Design the lever through which a dial's cam moves the end of a humidity-sensing band. Zero is the pivot axis, at the lever's underside; all in mm.

- Pivot post: 2.5 diameter, 6.8 of height free. The resultant load on the lever swings from about -25 to +45 degrees, up to 7 N. Play there must not shift the lever.
- Band pin at (-6.4, 1.2): necks 1.9 in diameter and 0.8 wide, centred at heights 0.23 and 6.27. It is pulled toward 54 degrees with up to 3.6 N and hooked in during assembly.
- Cam centred at (7.7, 2.1), radius 3.6 to 4.2; parts round it turn within 4.3. An M2 x 5 screw, parallel to Y at X 7.7 and height 3.25, touches it from below and is adjusted from outside.
- A 0.6 spring wire takes hold at (4.8, -5.5), height 3.9.

Need: 50,000 a year, for damp air at 0 to 60 C.

Everything acts between two levels, so the lever is a channel: a web at Y -5.5 for screw and spring, and two cheeks 6.5 mm apart outside for post and pin. Folded from 0.46 mm stainless sheet in a progressive die, it is stiff, and the volume pays for the tool.

With 0.2 mm of play a round hole would let the lever wander as the load turns. Each pivot hole therefore ends in a 90 degree vee pointing to 190 degrees. The load stays within its flanks and keeps both on the post.

The pin's seats are slots open toward -Y, so the band's pull draws the pin into them. Beside the cam the cheeks stop at Y -3.2, about 1 mm clear of the turning parts.

The sheet alone would give the M2 screw one thread. A collar drawn from the web makes it 0.96 mm, or 2.4 threads. A 1.2 mm hole takes the spring's end.

CAD program (OpenSCAD, mm):

```openscad
// Setting lever.

$fn = 96;
eps = 0.01;

PLAY = 0.2;
DIAL = [0, 15];
SKIRT_D = 6;
PIVOT_D = 2.7;
PIN_D = 2.3;
NECK_D = 1.9;
NECK_PLAY = 0.15;
SHEET = 0.46;
BEND_R = 0.5;
LEVER_H = 6.5;
LEVER_CORNER = 0.5;
FOLD = SHEET + BEND_R;
SET_PIVOT = [8, 15];
SET_ANGLE = 165;
SET_PIN = [-6.4, 1.2];
SET_WEB = -5.5;
SET_SLOT_ANGLE = 270;
SET_OUTLINE = [[-3, SET_WEB + FOLD], [10.2, SET_WEB + FOLD], [10.2, -3.2], [5, -3.2], [2.6, 1], [0.5, 4], [-7, 4], [-9, 2], [-9, -1], [-4.6, -1]];
ROUND_FROM = 1.5;  // only the corners above this y are rounded
VEE_ANGLE = 190;  // the setting lever's pivot holes end in a vee that its spring holds on the post, so that their play doesn't shift the set point
SCREW_D = 2;
THREAD_H = 0.5;
WIRE = 0.6;
COIL_R = 2;
COIL_PITCH = 0.65;
COILS = 5;
COIL_Z = 0.8;
TANG_ANGLE = 300;
TANG_HOLE = 1.2;
COIL_LEAN = 175;

function polar(r, angle) = r * [cos(angle), sin(angle)];

CAM = norm(DIAL - SET_PIVOT) * polar(1, atan2(DIAL.y - SET_PIVOT.y, DIAL.x - SET_PIVOT.x) - SET_ANGLE);
COIL = polar(COIL_R - (WIRE + PIVOT_D - PLAY) / 2, COIL_LEAN);
LEG_ANGLE = atan2((CAM - COIL).y, (CAM - COIL).x) + asin((COIL_R + (SKIRT_D + WIRE) / 2) / norm(CAM - COIL));  // the long leg lies on the cam shaft's skirt
COIL_TURN = round(10 * (360 * COILS + 180 + LEG_ANGLE - TANG_ANGLE)) / 10;
TANG_ROOT = COIL + polar(COIL_R + WIRE / 2, TANG_ANGLE + 90);
TANG_EYE = [TANG_ROOT.x + (SET_WEB - TANG_ROOT.y) / tan(TANG_ANGLE) - TANG_HOLE / 2, SET_WEB, COIL_Z + COIL_PITCH * COIL_TURN / 360];

// A lever's side, with the open seat of the band pin.
module cheek(outline, pin, slot_angle) {
    difference() {
        union() {
            offset(r = LEVER_CORNER) offset(delta = -LEVER_CORNER) polygon(outline);
            intersection() {
                polygon(outline);
                translate([-50, ROUND_FROM - 100]) square(100);
            }
        }
        hull()
            for (d = [NECK_PLAY / 2, 2 * PIN_D - NECK_PLAY / 2])
                translate(pin + polar(d, slot_angle)) circle(d = NECK_D + NECK_PLAY);
    }
}

// both flanks of the square vee touch the post
module pivot_hole() {
    translate([-PLAY / 2, -PLAY / 2])
        hull() {
            circle(d = PIVOT_D);
            translate([1, 1] * (PIVOT_D / 2 - LEVER_CORNER)) circle(LEVER_CORNER);
        }
}

module set_cheek() {
    difference() {
        cheek(SET_OUTLINE, SET_PIN, SET_SLOT_ANGLE);
        rotate(VEE_ANGLE - 45) pivot_hole();
    }
}

module web_section() {
    intersection() {
        translate([FOLD, FOLD])
            difference() {
                offset(r = FOLD) square(LEVER_H - 2 * FOLD);
                offset(r = BEND_R) square(LEVER_H - 2 * FOLD);
            }
        square([FOLD + eps, LEVER_H]);
    }
}

// A web along x, with a bend to a cheek at its foot and its top.
module channel(outline) {
    start = outline[0].x;
    end = outline[1].x;
    translate([start, outline[0].y - FOLD, 0])
        rotate([90, 0, 90])
            linear_extrude(end - start) web_section();
    for (z = [0, LEVER_H - SHEET])
        translate([0, 0, z]) linear_extrude(SHEET) children();
}

difference() {
    union() {
        channel(SET_OUTLINE) set_cheek();
        translate([CAM.x, SET_WEB + eps, LEVER_H / 2])
            rotate([-90, 0, 0])
                cylinder(d = SCREW_D + SHEET, h = SHEET + THREAD_H - eps);
    }
    translate([CAM.x, SET_WEB - 1, LEVER_H / 2])
        rotate([-90, 0, 0])
            cylinder(d = SCREW_D, h = SHEET + THREAD_H + 2);
    translate(TANG_EYE)
        rotate([90, 0, 0])
            cylinder(d = TANG_HOLE, h = 2 * FOLD, center = true);
}
```
